- A robot's skirt has a back shell of 3 mm formed ABS, which can't have bosses of its own. This part fixes that shell to a steel rib.
- Datum: column axis and the rib's mid height; y runs to the back.
- Rib: 4 mm thick, back face at y = 24, M4 threads at x = ±48.
- Shell's inner face at that height: about y = 87 at x = 0, 77 at x = ±48 and 70 at x = ±60. It leans outward by roughly 6° as it rises; the skirt's surface data give it exactly.
- The shell has 10 mm holes opposite the threads, for screw and key.
- Load: the light shell's weight, and people brushing against it.
- One per robot, 300 a year.

The shell gives only a curved inner face, and the rib lies more than 50 mm in front of it. So the part is a curved strip with two long bosses.

The strip follows the shell with 0.1 mm for adhesive. It is 24 high and reaches to about x = ±60, which spreads the pull over a broad glued area so that it doesn't dent the thin shell. It is 2.9 thick. Its ends point at the column.

Each boss is 13 across and runs forward to the rib. A 9 mm well lets an M4 button head and its key in from behind, through the shell's hole. The well ends in a 3 mm floor with a 4.8 hole, so an M4 × 8 screw passes right through the rib's 4 mm thread.

The doubly curved back and deep wells would need a costly mould for 300 a year, so I print it in PA12.

CAD program (CadQuery, mm):

```python
"""Knee back saddle. Here z is measured from the floor, and the rib's mid height is at z = 645."""

import math
import cadquery as cq

SKIRT = [(165, 0, 246, -176, 214, 3), (218, 0, 224, -163, 196, 3), (280, 0, 189, -145, 170, 2.8), (360, 0, 145, -121, 136, 2.5),
         (440, 0, 111, -100, 107, 2.3), (510, 0, 93, -88, 90, 2.2), (555, 0, 90, -85, 85, 2.2), (610, 0, 94, -86, 87, 2.2),
         (690, 0, 109, -93, 95, 2.2), (755, 0, 123, -100, 102, 2.3), (812, 0, 129, -102, 105, 2.3), (850, 0, 120, -97, 98, 2.3),
         (900, 0, 104, -87, 85, 2.3), (930, 0, 102, -86, 82, 2.3)]
SKIRT_BACK_FULLNESS, SKIRT_DRAFT = 2.2, 3
FORMED_WALL = 3
BOND = 0.1


def polar(r, angle):
    return (r * math.cos(math.radians(angle)), r * math.sin(math.radians(angle)))


COLUMN = 40
RIB_Y = COLUMN / 2
RIB_T = 4
KNEE_RIB_Z = 645
BACK_BOSS_X = 48
BOSS_FLOOR = 3


def eased(rows, count):
    """Rows at even steps, on curves that pass through the given ones and never overshoot them."""
    steps = [math.hypot(b[0] - a[0], max(abs(v - u) for u, v in zip(a[1:5], b[1:5]))) for a, b in zip(rows, rows[1:])]
    rates = [[(v - u) / h for u, v in zip(a, b)] for a, b, h in zip(rows, rows[1:], steps)]
    slopes = [rates[0], *([2 * p * q / (p + q) if p * q > 0 else 0 for p, q in zip(a, b)] for a, b in zip(rates, rates[1:])), rates[-1]]
    out = []
    for i in range(count):
        s, k = i * sum(steps) / (count - 1), 0
        while k < len(steps) - 1 and s > steps[k]:
            s, k = s - steps[k], k + 1
        t, h = s / steps[k], steps[k]
        out.append([(1 + 2 * t) * (1 - t) ** 2 * a + t * (1 - t) ** 2 * h * p + t * t * (3 - 2 * t) * b + t * t * (t - 1) * h * q
                    for a, b, p, q in zip(rows[k], rows[k + 1], slopes[k], slopes[k + 1])])
    return out


def superellipse(angle, fullness):
    c, s = polar(1, angle)
    return polar((abs(c) ** fullness + abs(s) ** fullness) ** (-1 / fullness), angle)


def lofted(sections, inset):
    """A solid through level sections of points, moved inward square to its surface."""
    wires = []
    for i, points in enumerate(sections):
        below, above, last = sections[max(i - 1, 0)], sections[min(i + 1, len(sections) - 1)], len(points) - 1
        runs = [points[min(k + 1, last)] - points[max(k - 1, 0)] for k in range(len(points))]
        normals = [run.cross(b - a).normalized() for run, a, b in zip(runs, below, above)]
        rise = sum(n.z for n in normals) / len(normals)
        moved = []
        for p, n in zip(points, normals):
            scale = (1 - n.z * rise) / (1 - n.z ** 2)
            moved.append(p - cq.Vector(n.x * scale, n.y * scale, rise) * inset)
        curve = cq.Edge.makeSpline(moved, parameters=list(range(len(moved))))
        wires.append(cq.Wire.assembleEdges([curve, cq.Edge.makeLine(moved[-1], moved[0])]))
    return cq.Solid.makeLoft(wires)


def skirt_skin(inset=0):
    """The skirt's back, with draft, running on a little past the seam."""
    unit = [(1, -0.28), *(superellipse(angle, SKIRT_BACK_FULLNESS) for angle in range(0, 181, 15)), (-1, -0.28)]
    sections = []
    for z, _, half, _, depth, _ in eased(SKIRT, 30):
        sections.append([cq.Vector(u * (half - depth * v * math.tan(math.radians(SKIRT_DRAFT))), depth * v, z) for u, v in unit])
    return lofted(sections, inset)


def pegs(y, d, length):
    """Cylinders at both screws, from y toward the back."""
    return (
        cq.Workplane("XZ", origin=(0, y, KNEE_RIB_Z))
        .pushPoints([(BACK_BOSS_X, 0), (-BACK_BOSS_X, 0)])
        .circle(d / 2)
        .extrude(-length)
    )


def back_bosses(body, y, within, screw_d):
    """Wells from a back shell forward to y, with a screw's seat at the bottom."""
    return (
        body.union(pegs(y, 2 * screw_d + 5, 200).intersect(cq.Workplane(obj=within)))
        .cut(pegs(y + BOSS_FLOOR, 2 * screw_d + 1, 200))
        .cut(pegs(y, screw_d * 1.2, BOSS_FLOOR))
    )


z = KNEE_RIB_Z

reach, inner = BACK_BOSS_X + 12, skirt_skin(FORMED_WALL + 3)
line = cq.Edge.makeLine(cq.Vector(reach, 0, z), cq.Vector(reach, 200, z))
end_y = max(vertex.Y for vertex in line.intersect(inner).Vertices())

# its ends point at the column
sector = (
    cq.Workplane("XY", origin=(0, 0, z - 12))
    .polyline([(0, 0), (2 * reach, 2 * end_y), (2 * reach, 400), (-2 * reach, 400), (-2 * reach, 2 * end_y)])
    .close()
    .extrude(24)
)
part = (
    cq.Workplane(obj=skirt_skin(FORMED_WALL + BOND))
    .intersect(sector)
    .cut(cq.Workplane(obj=inner))
)

result = back_bosses(part, RIB_Y + RIB_T, skirt_skin(FORMED_WALL + 1.5), 4)
```
